Two wheels in line carry a hand-pushed trolley along one rail and must keep it there without help. Measure from the wheel's middle plane and its axis.

- Rail head 73 mm wide; the axis runs 25 mm above the rail top.
- Two ball bearings 12 x 28 x 8, outer faces 40 either side of the middle. A loose spacer tube, 16 outside and 64 long, lies between their inner rings; bushes are pushed into it later, from both ends.
- Fork legs have their inner faces at 52.3 on both sides; the fork's back is 58 above the axis.
- On one side a magnetic sensor faces the wheel, 48 from the middle and 32 from the axis. It needs six pulses a turn from 6 x 3 mm magnets.
- Worst loads 460 N down, and 415 N sideways from the rail; walking speed; rain, grit and oil.
- The wheel must not conduct between rail and trolley.
- 400 a year, one drawing for both.

Insulation and oil point to nylon, and 400 a year is too few for a mould this thick, so I turn it from cast PA6 bar in two chuckings. The axis height sets a 50 mm tread. Flanges of 90 mm diameter, 8 thick at the root, reach 20 mm down the rail's sides. They stand 76 apart at the tread, 1.5 clear a side, and lean outward to lead the wheel on.

The bearings press into seats of 27.9, sunk 6 mm from the faces, with a circlip groove outside each. Nylon swells and shrinks, so only one bearing is fixed; the other seat lets its bearing move 0.6 both ways. The bore between them is 18, which keeps the loose spacer within 1 mm of the axis until the bushes find it. Six pockets, 6.1 across and 3 deep, are drilled in one face at 32 mm radius, so the magnets sit flush, 2 mm from the sensor.

CAD program (CadQuery, mm):

```python
"""Wheel."""

import cadquery as cq

FLANGE_DEPTH = 20
TREAD_D, WHEEL_W, FLANGE_TIP = 50, 92, 5
BETWEEN_FLANGES = 76  # clears a 73 mm rail head
WHEEL_R = TREAD_D / 2 + FLANGE_DEPTH
BEARING_W = 8
SEAT_D = 27.9
SHOULDER_D = 23
BEARING_SUNK = 6
HUB_BORE = 18  # it keeps the loose spacer within 1 of the axis until a bush picks it up
CLIP_GROOVE_D = 29.4
CLIP_GROOVE_W = 1.3
FLOAT = 0.6  # one bearing of each hub is free so far both ways, as nylon swells and shrinks
MAGNETS = 6
MAGNET_CIRCLE = 32
MAGNET_H = 3
MAGNET_POCKET = 6.1


def bearing_seat(face, way):
    """A seat with its lead-in, from a face inward, that way along z. The upper bearing of a hub is the one that floats."""
    shoulder = face + way * (BEARING_SUNK + BEARING_W + FLOAT * (way < 0))
    return [(SEAT_D / 2 + 0.5, face), (SEAT_D / 2, face + way * 0.5), (SEAT_D / 2, shoulder), (SHOULDER_D / 2, shoulder),
            (HUB_BORE / 2, shoulder + way * (SHOULDER_D - HUB_BORE) / 2)]


def clip_groove(face, way):
    """The z of the inner and the outer flank of that seat's circlip groove."""
    inner = face + way * (BEARING_SUNK - FLOAT * (way < 0))
    return inner, inner - way * CLIP_GROOVE_W


def circles_at(z):
    """A filter for the round edges at height z, above and below the middle."""
    return lambda e: e.geomType() == "CIRCLE" and abs(abs(e.Center().z) - z) < 0.01


WHEEL_GROOVE = [(WHEEL_R, WHEEL_W / 2 - FLANGE_TIP), (TREAD_D / 2, BETWEEN_FLANGES / 2)]
WHEEL_OUTSIDE = [(WHEEL_R - 1, WHEEL_W / 2), (WHEEL_R, WHEEL_W / 2 - 1), *WHEEL_GROOVE]
WHEEL_OUTSIDE += [(r, -z) for r, z in WHEEL_OUTSIDE[::-1]]

wheel = (
    cq.Workplane("XZ")
    .polyline([*WHEEL_OUTSIDE, *bearing_seat(-WHEEL_W / 2, 1), *bearing_seat(WHEEL_W / 2, -1)[::-1]])
    .close()
    .revolve(360, (0, 0, 0), (0, 1, 0))
)
wheel = wheel.edges().filter(circles_at(BETWEEN_FLANGES / 2)).fillet(3)
wheel = wheel.edges().filter(circles_at(WHEEL_W / 2 - FLANGE_TIP)).fillet(1.5)

for face, way in ((-WHEEL_W / 2, 1), (WHEEL_W / 2, -1)):
    wheel = wheel.cut(
        cq.Workplane("XY", origin=(0, 0, min(clip_groove(face, way))))
        .circle(CLIP_GROOVE_D / 2)
        .extrude(CLIP_GROOVE_W)
    )

magnet_pockets = (
    cq.Workplane("XY", origin=(0, 0, WHEEL_W / 2))
    .polarArray(MAGNET_CIRCLE, 0, 360, MAGNETS)
    .circle(MAGNET_POCKET / 2)
    .extrude(-MAGNET_H)
)

result = wheel.cut(magnet_pockets)
```
